Design the return pulley for a belt axis. The belt is AT5, 25 mm wide, wraps half a turn and pulls with up to 1,500 N in all. Its two runs must stay parallel, and the driving pulley at the other end has 26 teeth. Top speed is 920 rpm.

The pulley turns on a fixed 15 mm axle, on two sealed ball bearings of 15 × 32 × 9 mm. Datum is the pulley's middle: the inner rings are held endways by faces at 13 mm to each side, and the bearings' outer faces lie there too. Guides beside the pulley keep the belt on, so it needs no rims. It may run 30 °C above the shop's temperature. Volume is 300 a year.

The axle stands still and the belt always pulls the same way, so the outer rings turn under load and would creep in a loose seat. Aluminium also grows away from a steel ring: 32 mm × 11 × 10⁻⁶ × 30 °C is 0.011 mm. The seats are therefore bored to 31.975 ±0.008 mm, 0.025 mm under the ring's nominal size. This tight fit calls for bearings with C3 clearance. At the limits it doesn't hold by itself: the smallest ring, 31.989 mm, in the widest seat, 31.983 mm, is 0.006 mm tight in the shop but 0.005 mm loose when 30 °C warmer. The outer rings must therefore be pressed in with a thin film of retaining compound on the seats, kept clear of the seals.

The stock is AT5 pulley bar with 26 teeth, so no teeth are cut here. A 26 mm length is faced and bored from each end, 9 mm deep. That leaves an 8 mm web with a 28.5 mm hole, against which the outer rings seat. Between seat and tooth grooves stay 3 mm of metal; a 35 mm bearing would leave 1.5 mm. The seats' mouths have 0.5 mm chamfers for pressing.

The model, in CadQuery:

```python
"""Idler pulley. A bearing is pressed into each end, against the web."""

import math
import cadquery as cq

LEAD_IN = 0.5
TEETH = 26
FLANK = 25
PULLEY_OD, PULLEY_ROOT, PULLEY_W = 40.2, 38, 26
GROOVE_FLOOR, TIP_R, ROOT_R = 2.7, 0.7, 0.4  # the AT5 groove of ISO 17396, 1.1 deep: the belt's teeth bear on its floor
IDLER_W = 9
IDLER_SEAT = 31.975
IDLER_WEB = 28.5


def pulley_bar(length):
    """AT5 pulley bar, as it is sold."""
    depth = PULLEY_OD - PULLEY_ROOT  # twice the groove's, to cut clear of the bar
    floor, mouth = GROOVE_FLOOR / 2, GROOVE_FLOOR / 2 + depth * math.tan(math.radians(FLANK))
    groove = (
        cq.Workplane("XY")
        .polyline([(0, -floor), (depth, -mouth), (depth, mouth), (0, floor)])
        .close()
        .extrude(length, both=True)
        .val()
    )
    grooves = (
        cq.Workplane("XY")
        .polarArray(PULLEY_ROOT / 2, 0, 360, TEETH)
        .eachpoint(lambda loc: groove.moved(loc))
    )
    mid_flank = (PULLEY_OD + PULLEY_ROOT) / 4
    return (
        cq.Workplane("XY")
        .circle(PULLEY_OD / 2)
        .extrude(length / 2, both=True)
        .cut(grooves)
        .edges("|Z")
        .filter(lambda e: math.hypot(e.Center().x, e.Center().y) < mid_flank)
        .fillet(ROOT_R)
        .edges("|Z")
        .filter(lambda e: math.hypot(e.Center().x, e.Center().y) > mid_flank)
        .fillet(TIP_R)
    )


end = PULLEY_W / 2
half_bore = [(IDLER_WEB / 2, end - IDLER_W), (IDLER_SEAT / 2, end - IDLER_W), (IDLER_SEAT / 2, end - LEAD_IN), (IDLER_SEAT / 2 + LEAD_IN, end), (0, end)]
bore = (
    cq.Workplane("XZ")
    .polyline([(r, -z) for r, z in half_bore[::-1]] + half_bore)
    .close()
    .revolve(360, (0, 0, 0), (0, 1, 0))
)
pulley = pulley_bar(PULLEY_W).cut(bore)

result = pulley
```
